A walking exoskeleton carries its camera on a bracket that slides off forward to let the wearer in. This part is the fixed half of the joint, one on each side of the waist.

- Outboard it sits on a flat waist plate, 10 mm thick, with two M5 clearance holes 36 mm apart on a level line. The datum is midway between them.
- An M5 clamp bolt passes right through, 3 mm above the datum.
- The bracket arm's flat face lies 26 mm inboard of the plate. The arm overlaps the joint by 50 mm fore and aft.
- The arm has a level groove 10.6 mm wide and 4.3 mm deep, flared over its rear 8 mm, centred 3 mm above the datum, and a lip that starts 13.3 mm above the datum.
- The arm must go on one way up only and not tilt by more than 1° before it is clamped.
- The bracket weighs 0.5 kg and gets knocked.
- Four a year; the same part must serve both sides.

The block fills the 26 mm between plate and arm and is 50 mm long, as long as the overlap. It is milled from 6061-T6, which holds the two M5 threads without inserts; they are 11.5 mm deep from the plate's side.

A rib 10 mm wide and 4 mm high guides the arm. Less the groove's flare and the rib's rounded corners, 40 mm of it guides. The 0.6 mm of play there allows 0.9° of tilt before clamping, so a block 10 mm shorter would miss the 1°. The rib sits 3 mm above the middle. The block is 26 mm high, so its top passes 0.3 mm under the arm's lip. An arm put on upside down would have to shift by 6 mm to find the rib, and the lip then runs into the block.

The clamp bolt's 5.5 mm hole goes through the rib's centre. Both ends are alike, with a small drilled dimple in each, so one part fits left and right.

The part in build123d (millimetres):

```python
"""End block. The camera arm slides onto its rib.

Y is up and Z points outboard, to the plate. The origin is on the arm's flat face, 26 mm inboard of the datum.
"""

import math
from build123d import *

DRILL_CONE = math.tan(math.radians(31))  # rise of a drill's point
BLOCK_W, BLOCK_H, BLOCK_Y, BLOCK_SCREWS, THUMB_Y, BLOCK_DIMPLE = 26, 26, (-18, 32), (-11, 25), 7, (5, 3, 8)  # the dimple's diameter, depth and level
RIB_W = 10
RIB_H = 4
RIB_RISE = 3
PITCH = {3: 0.5, 4: 0.7, 5: 0.8, 6: 1, 8: 1.25}
CLEAR = {3: 3.4, 4: 4.5, 5: 5.5, 6: 6.6, 8: 9}
ABOVE = (Align.CENTER, Align.CENTER, Align.MIN)
ALONG_X = Plane.YZ  # points are (y, z), levels are x


def revolved(profile, points=((0, 0),), plane=Plane.XY, mode=Mode.ADD):
    """Adds or cuts a (radius, level) profile round each point."""
    face = Face(Wire.make_polygon([(r, 0, z) for r, z in profile]))
    with Locations(plane), Locations(*points):
        add(Solid.revolve(face, 360, Axis.Z), mode=mode)


def rod(d, z0, z1, points=((0, 0),), plane=Plane.XY, mode=Mode.ADD):
    with Locations(plane.offset(min(z0, z1))), Locations(*points):
        Cylinder(d / 2, abs(z1 - z0), align=ABOVE, mode=mode)


def drill(d, z0, z1, points=((0, 0),), plane=Plane.XY):
    rod(d, z0, z1, points, plane, Mode.SUBTRACT)


def tap(d, z0, z1, points, plane=Plane.XY):
    """A blind thread from its mouth z0 to z1, and the tap drill's hole beyond it."""
    drill(d, z0, z1, points, plane)
    drill(d - PITCH[d], z1, z1 + math.copysign(2.5 * PITCH[d], z1 - z0), points, plane)


length, (d, depth, level) = BLOCK_Y[1] - BLOCK_Y[0], BLOCK_DIMPLE
with BuildPart() as block:
    Box(length, BLOCK_H, BLOCK_W, align=ABOVE)
    with BuildSketch():
        with Locations((0, RIB_RISE)):
            RectangleRounded(length, RIB_W, 2)
    extrude(amount=-RIB_H)
    tap(5, BLOCK_W, BLOCK_W - 11.5, [(y - THUMB_Y, 0) for y in BLOCK_SCREWS])
    drill(CLEAR[5], -RIB_H, BLOCK_W, [(0, RIB_RISE)])
    for way in (-1, 1):
        mouth, end = way * length / 2, way * (length / 2 - depth)
        revolved([(0, mouth), (d / 2, mouth), (d / 2, end), (0, end - way * d / 2 * DRILL_CONE)], [(0, level)], ALONG_X, Mode.SUBTRACT)

result = block.part
```
